Design the pin that finds a 21 mm hole in a steel panel and holds the panel in place on a robot gripper. Six a year.

Datum: the face of the aluminium arm that carries it, on the pin's axis.
- The arm has a reamed 12 mm hole, 24 mm long. Behind it is a round pocket, 24 mm wide and 16 mm deep, for a washer and an M10 lock nut.
- Shim rings, 18 mm across, lie between pin and arm. They add up to 3 mm, and all of them may come out.
- The sheet, 1.2 mm thick, lies 29 mm ahead of the face. The full diameter must pass it by about 6 mm.
- The panel may arrive up to 8 mm off centre.
- Side load: 294 N at the sheet.
- The nut is tightened from behind, in its pocket; meanwhile the pin must be held still from the front.
- Sheet edges scrape the pin at every cycle.

Scraping sheet edges call for a hard nose, so the pin is turned from O1 and induction-hardened there. Land and shank are ground in one holding, so they share an axis.

The 20.9 mm land ends 35 mm ahead of the arm with all rings in, 6 mm past the sheet. From there a smooth ogive runs down to a 3 mm tip, which catches a hole up to 9 mm off centre.

A land of 21 mm is exactly as wide as the panel's hole, and can jam in it: the play is nil. So the land is ground to 20.9 mm, which gives 0.1 mm of play.

A 28 mm collar covers the rings. Two flats, 24 mm apart, take a spanner while the nut is tightened.

The shank is 11.97 mm, a close fit in the reamed hole. It is 23 mm long, so with every ring out it still ends 1 mm short of the pocket, and the nut pulls on the collar. The M10 stud is 20 mm long, with a relief at its start.

294 N at 29 mm bends the shank with 8.5 N m. On 12 mm that is 50 MPa.

The model, in FreeCAD:

```python
"""Locating pin. Its origin is the middle of the collar's back, 3 mm ahead of the arm's face with all rings in; z runs toward the tip."""

import math

import FreeCAD as App
import Part
from FreeCAD import Vector

LEAD_IN = 0.5
THREAD_RELIEF = (7.8, 3)
PIN, PIN_COLLAR, PIN_COLLAR_LONG, PIN_STRAIGHT, PIN_LONG, PIN_TIP = 20.9, 28, 10, 32, 66, 3  # the land has 0.1 of play in the panel's 21 mm hole
PIN_FLATS = 24  # on the collar, for a spanner that holds the pin against its lock nut
PIN_SHANK = 12
PIN_SHANK_LONG = 23
PIN_THREAD = 10
PIN_STUD = 20
SHANK_PLAY = 0.03


def turned(profile):
    """Revolves a profile of (diameter, z) points."""
    points = [Vector(0, d / 2, z) for d, z in profile]
    section = Part.Face(Part.makePolygon(points + points[:1]))
    return section.revolve(Vector(0, 0, 0), Vector(0, 0, 1), 360)


SIDES = (-1, 1)


def pin_nose(d, collar, collar_long, straight, length):
    """Collar, the land that fits the sheet's hole, and an ogive that finds it."""
    points = [Vector(0, y, z) for y, z in [
        (PIN_TIP / 2, length), (0, length), (0, 0), (collar / 2, 0), (collar / 2, collar_long - 1),
        (collar / 2 - 1, collar_long), (d / 2, collar_long), (d / 2, straight)]]
    # the ogive's arc leaves the land along z, so its centre is level with the land's end
    inward, rise = (d - PIN_TIP) / 2, length - straight
    radius = (inward**2 + rise**2) / (2 * inward)
    half = math.asin(rise / radius) / 2
    middle = Vector(0, d / 2 - radius * (1 - math.cos(half)), straight + radius * math.sin(half))
    ogive = Part.Arc(points[-1], middle, points[0]).toShape()
    section = Part.Face(Part.Wire(Part.makePolygon(points).Edges + [ogive]))
    return section.revolve(Vector(0, 0, 0), Vector(0, 0, 1), 360)


shank, end, (root, relief) = PIN_SHANK - SHANK_PLAY, -PIN_SHANK_LONG - PIN_STUD, THREAD_RELIEF
pin = pin_nose(PIN, PIN_COLLAR, PIN_COLLAR_LONG, PIN_STRAIGHT, PIN_LONG)
pin = pin.fuse(turned([
    (0, 0), (shank, 0), (shank, LEAD_IN - PIN_SHANK_LONG), (shank - 1, -PIN_SHANK_LONG), (root, -PIN_SHANK_LONG), (root, -PIN_SHANK_LONG - relief),
    (PIN_THREAD, -PIN_SHANK_LONG - relief), (PIN_THREAD, end + 1), (PIN_THREAD - 2, end), (0, end)]))
for s in SIDES:
    corner = Vector(-PIN_COLLAR / 2, s * (PIN_FLATS + PIN_COLLAR) / 2 - PIN_COLLAR / 2, 0)
    pin = pin.cut(Part.makeBox(PIN_COLLAR, PIN_COLLAR, PIN_COLLAR_LONG, corner))

result = pin.removeSplitter()
Part.show(result)
```
